- Waterproof push surface over an on/off switch and three status lamps, which must be seen through it.
- Datum: top face of a round neck, 22 outside and 18 bore; up is positive.
- Circuit board in the bore, 17.6 across, top at -2.7. It lies loose and must be held down.
- Switch on its centre: tip at -0.2, works at 2.6 N.
- A rigid bezel clamps down to +1.6, inside a recess 22.2 across. Its opening is 15.6 and its lip's top is at +3.4.
- Must seal at 3.5 m depth, and the water must not press the switch.
- Chlorine, sun, wet fingers. 20,000 a year.

One soft part can seal, press, light up and hold the board, so this is clear silicone, moulded.

- **Seal:** a flange 21.2 mm across and 2 mm thick is squeezed to 1.6 mm between neck and bezel, 20%.
- **Board:** a skirt under the flange reaches 0.2 mm further than the board's top, and so keeps it pressed down without screws.
- **Switch:** a 4 mm plunger hangs from the roof and stops 0.3 mm above the switch. The roof is over 2 mm thick, so that water doesn't fold it in. At full depth I estimate 0.6 N on the switch, against the 2.6 N it needs; that wants a pressure test.
- **Lamps:** the ring round the plunger is hollow and lets light spread.

The top stands 1 mm above the bezel's lip, so a thumb finds it. The part is round throughout, and needs no aligning.

The model, in build123d:

```python
"""Button skin. The lamps shine through it. Its flange, 2 thick, is squeezed to 1.6; its skirt holds the board down.

Its plunger stands 0.3 off the switch, which is 2.5 high and takes 2.6 N; 3.5 m of water press it with 0.6 N.

The skin is drawn unsqueezed. Its z = 0 lies 0.2 below the neck's top face, so that the flange overlaps the neck and the bezel by 0.2 each."""

from build123d import *

BUTTON_Z = 224.2
BUTTON_NECK = 228.1
BUTTON_BOARD_T = 1.2


def outline(points):
    """A closed outline in XY. A point is (x, y); [x, y] between two points lies on an arc that joins them."""
    edges, start, through = [], points[0], None
    for p in [*points[1:], points[0]]:
        if isinstance(p, list):
            through = p
            continue
        edges.append(Edge.make_three_point_arc(start, tuple(through), p) if through else Edge.make_line(start, p))
        start, through = p, None
    return Wire(edges)


def turned(points, angle=360):
    """A profile (r, z), turned about Z."""
    return Solid.revolve(Plane.XZ.location * Face(outline(points)), angle, Axis.Z)


def join(*solids):
    add(list(solids), clean=False)


board = BUTTON_Z + BUTTON_BOARD_T - BUTTON_NECK
with BuildPart() as skin:
    join(turned([(0, 0.3), (2, 0.3), (2.2, 2.4), (5.5, 2.1), (6.4, 0), (7.8, 0), (7.9, board), (8.8, board), (8.85, 0), (10.6, 0), (10.6, 2), (7.5, 2), (7.3, 3.8), (6.5, 4.3), (0, 4.6)]))

result = skin.part
```
